Inside the drive axle's differential, two small bevel gears turn on a common pin that the rotating case drives. Design that pin.

The case is 80 mm outside, with a 12 mm bore right across it. Its walls begin 32 mm from the centre. The gears have 12.05 mm bores and turn on the pin whenever the vehicle corners. At peak torque, 300 N·m at the case, each gear pushes on the pin with 6.4 kN at 23 mm from the centre, in opposite directions. The half shafts end 6.5 mm from the pin's axis.

An M4 set screw, parallel to the case's axis, meets the pin 35.5 mm from its centre and must stop it from sliding or turning. Its tip may come to 4.5 mm from the pin's axis. The pin must go in by hand and not stand out of the case. Oil bath; 200 a year.

The pin is both a beam and a bearing track. The case drives it with 300 N·m / 72 mm = 4.2 kN at the middle of each wall, 36 mm out. The lever to the gear's force is 13 mm, so the moment is about 54 N·m, and a 12 mm section sees some 320 MPa. Case-hardened 16MnCr5 has a core for that and a hard skin for the gears to turn on.

The diameter is 11.98 mm, which slides into the 12 mm bore and clears the half shafts by 0.5 mm. At 79 mm long, each end lies 0.5 mm inside the case.

A dimple 4.5 mm wide and 1.5 mm deep, 35.5 mm from the centre, takes the M4 screw's tip. It lies within the case's wall, away from the gears' track. Bright bar of 12 mm would leave next to nothing to grind, so 13 mm bar is turned to 12.2 mm, faced, chamfered and given the dimple, with its floor 4.5 mm from the axis. It is then hardened and ground centreless to 11.98 mm, which takes only 0.11 mm off the hard skin.

CAD program (FreeCAD, mm):

```python
"""Cross pin. A set screw stands in its dimple."""

import FreeCAD as App
import Part
from FreeCAD import Vector

EDGE = 0.5  # lead-in chamfer
SLIP = 0.02
CLEAR = {3: 3.4, 4: 4.5, 5: 5.5, 6: 6.6, 8: 9}
CASE_D = 80
CROSS_PIN_D = 12
LOCK_R = 35.5
LOCK_DIMPLE = 1.5

LOCK_TIP = CROSS_PIN_D / 2 - LOCK_DIMPLE

pin = Part.makeCylinder((CROSS_PIN_D - SLIP) / 2, CASE_D - 1, Vector(0, 0, 0.5 - CASE_D / 2))
pin = pin.makeChamfer(EDGE, [e for e in pin.Edges if isinstance(e.Curve, Part.Circle)])
dimple = Part.makeCylinder(CLEAR[4] / 2, LOCK_DIMPLE, Vector(0, -LOCK_TIP, LOCK_R), Vector(0, -1, 0))

result = pin.cut(dimple)
Part.show(result)
```
